The outer shell of a robotic mower floats on four of these, so that it gives when it runs into something and then returns. That makes 80,000 a year.

- The post stands on a flat cover, inside a low ring of 21.2 mm bore. The shell's flat underside lies 43 mm above.
- Each end holds a bought brass bush with a blind M5 thread, its face flush with the post's end: flange 15 × 1.5, neck 8, then an anchor collar of 10 from 4 to 10 mm deep.
- The shell moves 5 mm sideways in any direction, thousands of times.
- Shell and trim weigh 1 kg. A parcel drop of 20 g pulls each post with about 50 N.
- Outdoors all season: sun, rain, frost.

The post has to be soft sideways, yet hold 50 N in tension. EPDM stands weather and sun, and is pressed directly onto the two bushes and bonded to them. The anchor collars hold even if the bond at a flange starts to peel.

The ends are 21 mm across, to fill the ring and cover the bushes. Between them the post narrows to a waist of 14 mm, 15 mm long. At the full 21 mm it would be (21/14)⁴ = 5 times as stiff in bending there. The waist has 154 mm² of rubber, so 50 N gives 0.3 MPa.

The bushes leave 23 mm of rubber between them, and 5 mm sideways slants it by 12°. Cones lead from the waist to the ends, so there is no square step where a crack could start. A chamfer at the foot helps it into the ring.

The model, in build123d:

```python
"""Shell post. Origin: the middle of its foot."""

from build123d import *

WALL = 3
POST_TOP, POST_D, POST_WAIST = 176, 21, 14
BUSH_FLANGE = (15, 1.5)
BUSH_BODY = (8, 10)
BUSH_COLLAR = (10, 6)
RIM_Z = 130


def turned(profile, at=(0, 0)):
    """A profile of (radius, z), turned about an upright axis."""
    section = Face(Wire.make_polygon([(r, 0, z) for r, z in profile]))
    return Solid.revolve(section, 360, Axis.Z).moved(Location((*at[:2], 0)))


def cut(*tools):
    """Takes solids, or lists of them, out of the part that is being built."""
    add([solid for tool in tools for solid in (tool if isinstance(tool, list) else [tool])], mode=Mode.SUBTRACT)


def bush_profile():
    """The outside of a post's bush, from its axis at the face round to its closed end."""
    (flange, thick), (body, long), (collar, high) = BUSH_FLANGE, BUSH_BODY, BUSH_COLLAR
    return [(0, 0), (flange / 2, 0), (flange / 2, thick), (body / 2, thick), (body / 2, long - high), (collar / 2, long - high), (collar / 2, long), (0, long)]


def bush_places():
    """The bushes in the foot and in the head of a post."""
    return [Location(), Pos(0, 0, POST_TOP - RIM_Z - WALL) * Rot(180, 0, 0)]


tall, r, waist = POST_TOP - RIM_Z - WALL, POST_D / 2, POST_WAIST / 2
with BuildPart() as post:
    with BuildSketch(Plane.XZ):
        Polygon((0, 0), (r - 2, 0), (r, 2), (r, 7), (waist, 11), (waist, tall - 17), (r, tall - 13), (r, tall - 1), (r - 1, tall), (0, tall), align=None)
    revolve()
    cut([turned(bush_profile()).moved(place) for place in bush_places()])

result = post.part
```
